- A fitter opens and closes cable clamps inside a robot's hollow arm through two equal openings. This part shuts one of them.
- Opening: 66 × 86 mm, the long side along the arm.
- Round it lies a raised, milled seat of 100 × 120 mm with 14 mm corners, and a gasket 1.2 mm thick as fitted.
- The arm is kept at 2 kPa, 4 at most, against solvent vapour in a paint booth.
- It should come off quickly with one common tool, and go back either way up.
- 400 a year.

Quick opening argues for few screws, and sealing for many. On a seat this small, four M5 at the corners are enough: they stand 80 and 100 mm apart, and a 4.76 mm plate is stiff over that distance. The air pushes with only 0.004 × 66 × 86 = 23 N.

The screws sit 10 mm in from each edge, on the 17 mm wide seat, so no hole comes near the opening. Their pattern is symmetrical, and the plate fits either way round. It follows the seat's outline, 14 mm corners included, and leaves no step for overspray.

Laser cutting from 5052 aluminium sheet gives outline and holes in one operation, with no tooling. Hinges or quarter-turn catches would open faster but add places that leak. The plate is deburred and painted, and at 0.15 kg is easily held in one hand.

CAD program (CadQuery, mm):

```python
"""Arm hatch."""

import cadquery as cq

PLATE = 4.76
CLEAR = {5: 5.5}


def corners(x0, x1, y0, y1):
    return [(x0, y0), (x1, y0), (x1, y1), (x0, y1)]


def make_arm_hatch():
    return (
        cq.Workplane("XY")
        .rect(100, 120)
        .extrude(PLATE)
        .edges("|Z")
        .fillet(14)
        .faces(">Z")
        .workplane(origin=(0, 0, PLATE))
        .pushPoints(corners(-40, 40, -50, 50))
        .hole(CLEAR[5])
    )


result = make_arm_hatch()
```
